In a robot's wrist, a servo motor drives a toothed belt. This part carries the motor on the wrist's casting and lets a fitter set the belt's tension. Datum: motor axis, X along the belt.

- Motor: 60 mm square, flange 7 mm thick, 50 mm pilot 3 mm high, four M4 screws of 12 mm on a 70 mm circle at 45°, inserted from the motor's side.
- A pulley hub of 26 mm passes through the middle.
- Casting: flat face around an opening 74 mm high; four M4 threads at X ±20, Y ±45.
- Belt: the motor must move 2.5 mm either way from nominal.
- Belt pull on the motor: up to 250 N.
- A cover leaves 56 mm above and below the axis.
- Dry, under the cover. 600 a year.

The motor hangs through an opening, so a flat plate that bridges it is enough. It measures 66 × 104 mm, which covers the motor and the screw pattern and stays 4 mm inside the cover above and below.

Five millimetres of S235 suit the motor's screws exactly: 12 mm less the 7 mm flange fills the thread and ends flush, under the pulley. That gives seven pitches of M4. Aluminium of this thickness would hold these short threads less well.

Four slots, 4.5 mm wide with 5 mm of travel along the belt, give the 2.5 mm either way. Friction under four M4 screws holds 4 × 4 kN × 0.15 = 2.4 kN, nearly ten times the belt's pull, so no tensioning screw is needed to keep the setting.

The centre hole is 50.3 mm, close enough to centre the motor's pilot. The laser cuts everything but the four threads, which are drilled and tapped.

The part in CadQuery (millimetres):

```python
"""J5 motor plate."""

import cadquery as cq

CLEAR = {3: 3.4, 4: 4.5, 5: 5.5, 6: 6.6, 8: 9, 10: 11, 12: 13.5, 16: 18}
MOTOR_60_PILOT, MOTOR_60_CIRCLE = 50, 70
J5_PLATE, J5_PLATE_T, J5_PLATE_SLOTS, SLOT_TRAVEL = (66, 104, 6), 5, (40, 90), 5
J5_MOTOR_TAPS = 4

length, width, corner = J5_PLATE

result = (
    cq.Workplane("XY")
    .rect(length, width)
    .extrude(J5_PLATE_T)
    .edges("|Z")
    .fillet(corner)
    .faces(">Z")
    .workplane(origin=(0, 0, 0))
    .hole(MOTOR_60_PILOT + 0.3)
    .faces(">Z")
    .workplane(origin=(0, 0, 0))
    .rarray(*J5_PLATE_SLOTS, 2, 2)
    .slot2D(SLOT_TRAVEL + CLEAR[4], CLEAR[4])
    .cutThruAll()
    .faces(">Z")
    .workplane(origin=(0, 0, 0))
    .polarArray(MOTOR_60_CIRCLE / 2, 45, 360, 4)
    .hole(J5_MOTOR_TAPS)
)
```
